This guard keeps the rider's left calf and clothing away from a mobility robot's drive wheel. It rides on a flat strut. From a small front wheel's axis on the strut's outer face, x rearward and z up in mm, two M5 posts at (135, 95) and (228, 191) end 28 mm out. The front wheel has 66 mm radius and lies 7 to 45 mm out. The seat plate's underside is at z = 257, and the drive tyre passes 38.8 mm out. At its closest, the wheel drive is centred at (243, 38): a flange of 73 mm radius lies 2 to 19 mm out, with a body of 46 mm radius beyond it. Five a year, outdoors.

The guard must be smooth, light and a little flexible, so I form it from 3 mm ABS sheet over a simple mould. Bare ABS turns brittle in sunlight, so the 3 mm include a skin of ASA on the outside. It is a pan 24 mm deep. The sides have 8 degrees of draft to release from the mould, and the outer edge is rounded to 9 mm for the leg's sake.

Its face rests on the posts, so the outside is 31 mm from the strut and the drive tyre passes with nearly 8 mm to spare. The lower front corner is rounded to 35 mm and stays outside the front wheel's circle. The top is trimmed open, 6 mm below the seat plate.

At the lower rear, the wheel drive's flange needs to pass behind the face. There the side wall is cut back 18 mm from its rim, leaving the outermost 6 mm and the face itself. Two 5.5 mm holes take the panel screws.

The model, in build123d:

```python
"""Left leg guard.

x runs rearward and y up, with the front wheel's axis at (-460, 161).
z points outward from the guard's rim, which lies 7 mm out from the strut.
"""

import math
from build123d import *

CLEAR = {3: 3.4, 4: 4.5, 5: 5.5, 6: 6.6, 8: 9, 10: 11}
WALL = 3
LEG_GUARD = [(-360, 455, 20), (-407, 212, 35), (-320, 196, 60), (-233, 260, 14), (-250, 290, 14), (-96, 455, 20)]
LEG_GUARD_DEPTH = 24
LEG_GUARD_TOP = 412
LEG_GUARD_SCREWS = [(-325, 256), (-232, 352)]
GUARD_RELIEF, RELIEF_DEPTH = [(-300, 195), (-222, 245), (-222, 288), (-262, 288), (-300, 235)], 18  # the wheel carrier's flange passes behind the guard's face
DISH_DRAFT, DISH_EDGE = 8, 9


def block(x0, x1, y0, y1, z0, z1):
    return Solid.make_box(abs(x1 - x0), abs(y1 - y0), abs(z1 - z0), Plane((min(x0, x1), min(y0, y1), min(z0, z1))))


def outline(corners, radius=0):
    """A face inside corners (x, y) or (x, y, radius)."""
    with BuildSketch(mode=Mode.PRIVATE) as sketch:
        Polygon(*[c[:2] for c in corners], align=None)
        for c in corners:
            if r := c[2] if len(c) > 2 else radius:
                fillet(sketch.vertices().sort_by_distance((*c[:2], 0))[0], r)
    face = sketch.face()
    return face if face.normal_at().Z > 0 else -face


def raised(face, z0, z1, mode=Mode.ADD):
    extrude(Pos(0, 0, z0) * face, z1 - z0, dir=(0, 0, 1), mode=mode)


def holes(face, spots, d, depth):
    with Locations(*[face.location * Pos(*spot) for spot in spots]):
        Hole(d / 2, depth)


def dish(corners, depth, inset=0):
    """A shallow pan over z = 0, with draft and a rounded edge."""
    lean, below = math.tan(math.radians(DISH_DRAFT)), 10
    rim = outline(corners).outer_wire().offset_2d(below * lean - inset * math.hypot(1, lean))
    pan = Solid.extrude_taper(Pos(0, 0, -below) * Face(rim), Vector(0, 0, below + depth - inset), DISH_DRAFT)
    return pan.fillet(DISH_EDGE - inset, pan.faces().sort_by(Axis.Z)[-1].edges())


def shell(body, trim, screws=()):
    """The skin of body inside the block trim, with a hole for a panel screw on each of the planes."""
    with BuildPart() as part:
        add(body(0) & trim)
        add(body(WALL), mode=Mode.SUBTRACT)
        for floor in screws:
            holes(floor.offset(1), [(0, 0)], CLEAR[5], WALL + 2)
    return part.part


def leg_guard_body(inset=0):
    return dish(LEG_GUARD, LEG_GUARD_DEPTH, inset)


with BuildPart() as part:
    add(shell(leg_guard_body, block(-500, 0, 100, LEG_GUARD_TOP, 0, 50), [Plane((*p, LEG_GUARD_DEPTH)) for p in LEG_GUARD_SCREWS]))
    raised(outline(GUARD_RELIEF, 8), 0, RELIEF_DEPTH, Mode.SUBTRACT)

result = part.part
```
